At the end of each arm of a spraying drone, one part joins the tube to everything around the rotor. Take x outward from the rotor's axis and z up from the tube's axis.

- Tube: carbon, 40 mm outside, ending at x = 30. It has 3.2 mm side holes at x = 8 and a 25 mm lead hole on top at x = -12.
- Above: controller case and motor stand on a level face at z = 24, held from below by four M4 screws at x = ±20, y = ±27.5. Leads rise through the 25 mm hole.
- Below: a spray boom's fork seats at z = -37, on four M3 screws at x = ±17, y = ±4.25. Its holes are slots along y, in which each screw can move 1 mm inward when the feet draw together.
- Outer end: a lamp lens with a 39.8 mm spigot seats at x = 45, held by a side screw in each flank at x = 38.
- Loads: 211 N of lift and 8 N m of motor torque.
- It must come off the tube again for repair. 3,000 a year.

Nearly everything this part does can be drawn in one cross-section, so I extrude it in 6061-T6 and saw it into 78 mm lengths. The section is a sleeve with a 40.1 mm bore and a wall of about 3 mm. An extruded bore of this size can be off by 0.3 mm, too much for a tube with 0.1 mm of play, so the die leaves it at 39 mm and it is bored to 40.1 mm before the slit is cut. A flange 66 mm wide and 4 mm thick sits on top for the motor screws, and two lugs with feet hang below for the boom.

A 2 mm slit between the lugs turns the sleeve into a clamp. Two M4 screws pinch it at x = ±8, which grips the carbon without glue and lets the mount come off. M3 screws at x = 8 enter the tube's side holes, so it can't slide or turn if the clamp loosens.

The sleeve runs past the tube's end to x = 45 and takes the lens in the same bore. Beyond x = 27 the flange and feet are milled away to a round, since nothing is fastened to them there. Two 3 mm slots are cut into each side. The holes are drilled in a jig, and the part is clear-anodised.

CAD program (CadQuery, mm):

```python
"""Motor mount."""

import math
import cadquery as cq

CLEAR = {3: 3.4, 4: 4.5, 5: 5.5, 6: 6.6}  # clearance holes
PITCH = {3: 0.5, 4: 0.7, 5: 0.8, 6: 1.0, 10: 1.0}  # M10 x 1 is a fine thread
TUBE_D = 40
MOUNT_X = (-33, 45)
MOUNT_R = 23
MOUNT_TRIM = 27
MOUNT_FLANGE, MOUNT_TOP, MOUNT_FOOT, MOUNT_LUG, MOUNT_SLIT = (33, 4), 24, (16, -37, 4), 7.5, 2
PINCH_X, PINCH_Z, SIDE_SCREWS = (-8, 8), -27.5, (8, 38)
MOUNT_SLOTS, SLOT_W, SLOT_CUTTER, SLOT_Y = (-14, 22), 3, 40, 37
LEAD_X = -12
LEAD_HOLE = 25
MOTOR_SCREWS = [(x, y) for x in (-20, 20) for y in (-27.5, 27.5)]
FORK_PITCH = (34, 8.5)
FORK_SCREWS = [(i * FORK_PITCH[0] / 2, j * FORK_PITCH[1] / 2) for i in (-1, 1) for j in (-1, 1)]


def tan(a):
    return math.tan(math.radians(a))


def both_sides(half):
    """A closed outline from its right half."""
    return [*half, *((-y, z) for y, z in reversed(half))]


def mount_body():
    """The extruded section, across y and z, with its bore as finished: a sleeve for a 40 mm arm tube, a flange above and two pinch lugs with feet below."""
    (wide, thick), (toe, sole, foot) = MOUNT_FLANGE, MOUNT_FOOT
    start, end = MOUNT_X
    length = end - start
    section = cq.Workplane("YZ", origin=(start, 0, 0))

    under = MOUNT_TOP - thick
    flange = (
        section.polyline(both_sides([(14, 10), (14, under), (wide, under), (wide, MOUNT_TOP)]))
        .close()
        .extrude(length)
        .edges("|X and (<Y or >Y)")
        .fillet(0.5)
        .edges("|X")
        .edges(cq.selectors.BoxSelector((start, -15, under - 1), (end, 15, under + 1)))
        .fillet(1.5)
    )

    instep = sole + foot
    lugs = (
        section.polyline(both_sides([(toe, sole), (toe, instep), (MOUNT_LUG, instep), (MOUNT_LUG, -10)]))
        .close()
        .extrude(length)
        .edges("|X and (<Y or >Y)")
        .fillet(0.5)
        .edges("|X")
        .edges(cq.selectors.BoxSelector((start, -8, instep - 1), (end, 8, instep + 1)))
        .fillet(1)
    )

    bore = section.circle((TUBE_D + 0.1) / 2).extrude(length)
    return section.circle(MOUNT_R).extrude(length).union(flange).union(lugs).cut(bore)


TRIM_R = MOUNT_R + 1.5  # beyond the lugs' end the sleeve is milled round to this

mount = mount_body()
mount = mount.cut(cq.Workplane("YZ", origin=(MOUNT_TRIM, 0, 0)).rect(100, 100).circle(TRIM_R).extrude(30))

for x in MOUNT_SLOTS:
    mount = mount.cut(
        cq.Workplane("YZ", origin=(x - SLOT_W / 2, 0, 0))
        .pushPoints([(SLOT_Y, 0), (-SLOT_Y, 0)])
        .circle(SLOT_CUTTER / 2)
        .extrude(SLOT_W)
    )

mount = mount.cut(
    cq.Workplane("XY", origin=(0, 0, MOUNT_FOOT[1]))
    .box(3 * MOUNT_X[1], MOUNT_SLIT, -MOUNT_FOOT[1], centered=(True, True, False))
)

# motor screws and lead hole, from the top
top = cq.Workplane("XY", origin=(0, 0, MOUNT_TOP))
mount = mount.cut(top.pushPoints(MOTOR_SCREWS).circle(CLEAR[4] / 2).extrude(-(MOUNT_FLANGE[1] + 2)))
mount = mount.cut(top.center(LEAD_X, 0).circle(LEAD_HOLE / 2).extrude(-10))

# pinch screws: clearance in one lug, M4 thread in the other
pinch = cq.Workplane("XZ").pushPoints([(x, PINCH_Z) for x in PINCH_X])
mount = mount.cut(pinch.circle(CLEAR[4] / 2).extrude(10))
mount = mount.cut(pinch.circle(4 / 2).extrude(-10))

# fork screws: M3 threads at their major diameter, with the tap drill's hole and point beyond
drill_r = (3 - PITCH[3]) / 2
fork_hole = (
    cq.Workplane("XZ")
    .polyline([(0, 0), (1.5, 0), (1.5, 6.5), (drill_r, 6.5), (drill_r, 9), (0, 9 + drill_r / tan(59))])
    .close()
    .revolve(360, (0, 0, 0), (0, 1, 0))
)
for x, y in FORK_SCREWS:
    mount = mount.cut(fork_hole.translate((x, y, MOUNT_FOOT[1])))

# M3 side screws, through both walls of the sleeve
mount = mount.cut(
    cq.Workplane("XZ").pushPoints([(x, 0) for x in SIDE_SCREWS]).circle(3 / 2).extrude(MOUNT_R, both=True)
)

result = mount
```
